Our two-pole breaker comes off its rail when the grips at each end are pulled 4.2 mm forward. Each pole has its own grip, and the two at one end have to move as one, even if the user pulls only one of them. Design the piece that ties them together. It goes on last, from outside, without tools.

Measure sideways from the joint between the poles, and depth from the grips' outer surface. Each grip has a slot centred 9.0 mm from the joint, 4.6 mm long sideways and 1.8 mm wide in the direction of pull. At 1.0 mm depth it lengthens to 6.6 mm, which leaves a ledge at each end. The grips are 2.0 mm thick, and the case lies 2.2 mm deep. Behind the grips, 2.0 mm from the slots' centre line, the case's end stands 0.8 mm higher than their surface. Each grip resists with about 1.4 N from its spring, and with about 3 N more while its detent lets go. Two per breaker makes 1,000,000 a year.

A flat strap with legs that snap into the slots needs no other part. I mould it in glass-filled flame-retardant PA6. The strap is 23.2 mm long, 3.4 mm wide and 0.8 mm thick, so it lies level with the case's end.

Each end has two legs, a hook and a peg, 1.9 mm long. The hook stands at the outer end of the slot, and its barb catches 0.3 mm under the ledge. To get in, the strap bows until the barbs pass. That takes about 0.3 / 1.6 = 0.19 rad at each end, a strain of 2 × 0.19 / 21.5 × 0.4 = 0.7 %. The peg has 0.45 mm of free slot on its inner side, so it does not block this movement.

The peg keeps the strap square. Both legs are 1.76 mm wide in the 1.8 mm slot and together span 4.1 mm. The far grip can lag by about 0.04 / 4.1 × 18 = 0.2 mm. With the 1 mm hook alone it would be 0.7 mm.

CAD program (build123d, mm):

```python
"""Bridge. Ties two grips: at each end a hook and a peg keep it square in the slot. It bows to let its hooks in.

Y runs sideways from the joint between the poles. Z runs inward from the strap's outer face, so the grips' outer surface lies at Z = 0.8."""

from build123d import *

pitch = 18
grip_h = 2.8
bridge_t = 0.8
bridge_w = 3.4
bridge_l = 23.2
bridge_slot, bridge_ledge, barb = (1.8, 4.6), 1.8, 0.35


def outline(*points, r=0):
    with BuildSketch() as s:
        Polygon(*points, align=None)
        if r:
            fillet(s.vertices(), r)
    return s.sketch


def rect(x0, y0, x1, y1, r=0):
    return outline((x0, y0), (x1, y0), (x1, y1), (x0, y1), r=r)


def bar(width, *points):
    """A line of even width with round ends."""
    with BuildSketch() as s:
        for a, b in zip(map(Vector, points), map(Vector, points[1:])):
            SlotCenterPoint((a + b) / 2, b, width)
    return s.sketch


y, ledge, top, reach = (pitch + bridge_slot[1]) / 2 - 0.05, bridge_ledge + 0.05, grip_h - 0.1, (bridge_l - bridge_w) / 2
hook = outline((y - 1, 0), (y, 0), (y, ledge), (y + barb, ledge), (y + barb, ledge + 0.3), (y, top), (y - 1, top))
with BuildPart() as p:
    extrude(bar(bridge_w, (0, -reach), (0, reach)), bridge_t)
    for angle in (0, 180):
        extrude(Rot(0, 0, angle) * (Plane.YZ * (hook + rect(y - 4.1, 0, y - 3, top))), bridge_slot[0] / 2 - 0.02, both=True)

result = p.part
```
